A drone's battery and action camera ride on a deck above its electronics. Datum: frame centre, x to starboard, y forward.

- Supports, with M3 screws from above: side frames at (±13.5, 66); posts at (±12.25, 29.5), (±15.25, -29.5) and (±16.25, -76.5).
- Load: 33 N downward at full throttle, possibly all between the posts at y 29.5 and -29.5.
- A 20 mm strap goes round the deck near y 0 and must not wander.
- The battery lead passes down through the deck, and cables are tied at the tail.
- Propellers 152 mm across turn about (±102, ±80.5); keep 5 mm clear of them.
- A camera at y 64 tilts upward just below; leave the space above its middle open.
- Mass: 16 g at most.
- Yearly need: 1,500.

With 33 N at mid-span between posts 59 mm apart, the bending moment is 33 x 59 / 4 = 487 N·mm. Carbon-fibre epoxy sheet of 2.5 mm, with about 20 mm of net width left between its windows, sees 23 MPa against a strength of 600 MPa. That leaves room for large openings, which keep the mass down and let the battery lead through wherever it suits.

The plate is routed flat. Its sides draw in to a waist about 37 mm across near y 0, and the wider parts ahead and behind keep the strap in place. The tail is 39.4 mm wide, which leaves about 6 mm to the propellers.

At the front the plate splits into two horns that reach the side frames' screws and leave the space between them open above the camera. The tail has a notch in the middle, with a slot of 4.5 x 2.2 mm on each side for cable ties. Eight 3.2 mm holes take the screws. The outline, windows and slots are chamfered by 0.4 mm on both faces. Left sharp, the windows' edges can chafe through the battery lead's insulation, and as carbon fibre conducts, that can short the battery.

The part in CadQuery (millimetres):

```python
"""Top plate."""

import math

import cadquery as cq

PLATE_T = 2.5
PAD_LEDGE = 0.3  # the deck's windows are this much smaller all round than those of the rubber battery pad stuck on top
EDGE_CHAMFER = 0.4
M3_CLEAR = 3.2
TIE_SLOT = (4.5, 2.2)
LONG_POST_AT = (12.25, 29.5)
SHORT_POSTS_AT = [(15.25, -29.5), (16.25, -76.5)]
CAGE_X = 13.5
CAGE_TOP_SCREW = 66
DECK_WAIST = [(19.9, 15.5, 10), (17, 2, 41), (22.4, -15.8, 9)]
TOP_OUTLINE = [(7, 59.5, 6.9), (8.6, 71, 2.5), (16.9, 69.8, 3), (16.9, 48.5, 8), (15.2, 43, 14), (15.6, 32, 40), *DECK_WAIST,
               (19.7, -24, 8), (19.7, -30, 6), (15.4, -38.5, 16), (15.4, -63.3, 4), (19.7, -69.5, 5), (19.7, -80, 3.5), (10.3, -81.3, 4), (0, -66, 4.5)]
TOP_WINDOW = [(0, 52.2, 20), (5.4, 52.9, 1.5), (8.3, 48.4, 2), (0, 35, 2)]
TOP_TIE_AT, TOP_TIE_ANGLE = (9.4, -72.8), -55
DECK_WINDOWS = [
    [(3.5, 6, 1.5), (13.1, 20.9, 2.3), (3.5, 26.2, 1.3)],
    [(3.5, -11.7, 6), (11.1, -23.8, 2.3), (15.9, -15.8, 1.5), (12, -4, 30), (12, 10.6, 1.4), (3.5, 0.6, 5)],
    [(0, -16.2, 1.7), (6.2, -25.2, 1.5), (0, -46.4, 2.3)],
    [(9.9, -67.2, 2), (9.9, -30, 1.4), (3.5, -46.8, 10), (3.5, -59.2, 2.5)],
]


def pairs(*places):
    """Starboard places with their twins to port."""
    return [(side * x, y) for x, y in places for side in (1, -1)]


CAGE_TOPS = pairs((CAGE_X, CAGE_TOP_SCREW))
LONG_POSTS = pairs(LONG_POST_AT)
SHORT_POSTS = pairs(*SHORT_POSTS_AT)


def anticlockwise(corners):
    area = sum(a[0] * b[1] - a[1] * b[0] for a, b in zip(corners, corners[1:] + corners[:1]))
    return corners if area > 0 else corners[::-1]


def rounded(corners):
    """A closed outline through corners (x, y, radius)."""
    outline = cq.Workplane("XY")
    for i, (x, y, r) in enumerate(corners):
        corner = cq.Vector(x, y, 0)
        before = (cq.Vector(*corners[i - 1][:2], 0) - corner).normalized()
        after = (cq.Vector(*corners[(i + 1) % len(corners)][:2], 0) - corner).normalized()
        half_angle = before.getAngle(after) / 2
        reach = r / math.tan(half_angle)
        start = corner + before * reach
        middle = corner + (before + after).normalized() * (r / math.sin(half_angle) - r)
        end = corner + after * reach
        outline = outline.lineTo(start.x, start.y) if i else outline.moveTo(start.x, start.y)
        outline = outline.threePointArc((middle.x, middle.y), (end.x, end.y))
    return outline.close()


def whole(half):
    """The corners of a symmetric outline from its starboard half."""
    return half + [(-x, y, r) for x, y, r in reversed(half) if x]


def inset(corners, distance):
    """The corners of an outline whose sides have all moved inward."""
    corners, moved = anticlockwise(corners), []
    for a, b, c in zip(corners[-1:] + corners[:-1], corners, corners[1:] + corners[:1]):
        m, n = (cq.Vector(p[1] - q[1], q[0] - p[0], 0).normalized() for p, q in ((a, b), (b, c)))
        shift = (m + n) * (distance / (1 + m.dot(n)))
        moved.append((b[0] + shift.x, b[1] + shift.y, b[2]))
    return moved


def window_corners(halves):
    """One window where the half starts on the centre line, else one on each side."""
    outlines = []
    for half in halves:
        outlines += [whole(half)] if half[0][0] == 0 else [half, [(-x, y, r) for x, y, r in half]]
    return outlines


windows = [whole(TOP_WINDOW)] + [inset(corners, PAD_LEDGE) for corners in window_corners(DECK_WINDOWS)]

plate = rounded(whole(TOP_OUTLINE)).extrude(PLATE_T)
for corners in windows:
    plate = plate.cut(rounded(corners).extrude(PLATE_T))
for side in (1, -1):
    tie_slot = (
        cq.Workplane("XY")
        .center(side * TOP_TIE_AT[0], TOP_TIE_AT[1])
        .slot2D(*TIE_SLOT, angle=side * TOP_TIE_ANGLE)
        .extrude(PLATE_T)
    )
    plate = plate.cut(tie_slot)

# The windows' edges too, as the battery lead rubs on them
plate = plate.faces("<Z or >Z").edges().chamfer(EDGE_CHAMFER)

result = (
    plate.faces(">Z")
    .workplane(origin=(0, 0, 0))
    .pushPoints(CAGE_TOPS + LONG_POSTS + SHORT_POSTS)
    .hole(M3_CLEAR)
)
```
